A wire harness 4.5 mm thick leaves a stainless tube through a window in its side, and the cut edge must not chafe the insulation. Design the lining for that window.

The tube is 19 mm outside with a 14 mm bore. The window is a slot with full round ends, 22 mm long along the tube and 10 mm wide. Take the crown of the tube, at the window's middle, as datum. The lining has to go in by hand from outside, because nobody can reach inside, and it must stay put while the harness is drawn through. It works in high vacuum at room temperature. We need 40 a year, and there is no money for a mould.

PTFE suits the vacuum, is slippery for the wires and soft enough to snap in. At 40 a year it is milled from plate.

The neck follows the window with 0.05 mm of play a side, and the opening through it is 19.6 x 7.6 mm, ample for a 4.5 mm harness. A lip 1 mm thick and 1 mm wider all round stops it on the outside.

The tube's curve sets the neck's length. At the window's long edges, 5 mm from the middle, the bore's surface lies 9.5 - √(7² - 5²) = 4.6 mm below the crown. The barb therefore starts at 5 mm, just past that edge. It stands 0.3 mm proud of the window on every side and catches along the two long edges. A 0.6 mm chamfer on its end lets a thumb push it through.

CAD program (CadQuery, mm):

```python
"""Window grommet. z = 0 is the tube's crown at the window's middle, x runs along the tube, and +z points into it."""

import cadquery as cq

BARB = 0.3
WINDOW_L = 22
WINDOW_W = 10
GROMMET_WALL, GROMMET_LIP, GROMMET_NECK, GROMMET_BARB_L, GROMMET_LEAD, GROMMET_PLAY = 1.2, 1, 5, 1.2, 0.6, 0.05


def window_outline(grow=0, z=0):
    return cq.Workplane("XY", origin=(0, 0, z)).slot2D(WINDOW_L + 2 * grow, WINDOW_W + 2 * grow)


grommet = (
    window_outline(GROMMET_LIP).extrude(-GROMMET_LIP)
    .union(window_outline(-GROMMET_PLAY).extrude(GROMMET_NECK))
    .union(window_outline(BARB, GROMMET_NECK).extrude(GROMMET_BARB_L))  # catches inside the tube
    .faces(">Z").edges().chamfer(GROMMET_LEAD)
    .cut(window_outline(-GROMMET_WALL).extrude(2 * GROMMET_NECK, both=True))
)

result = grommet
```
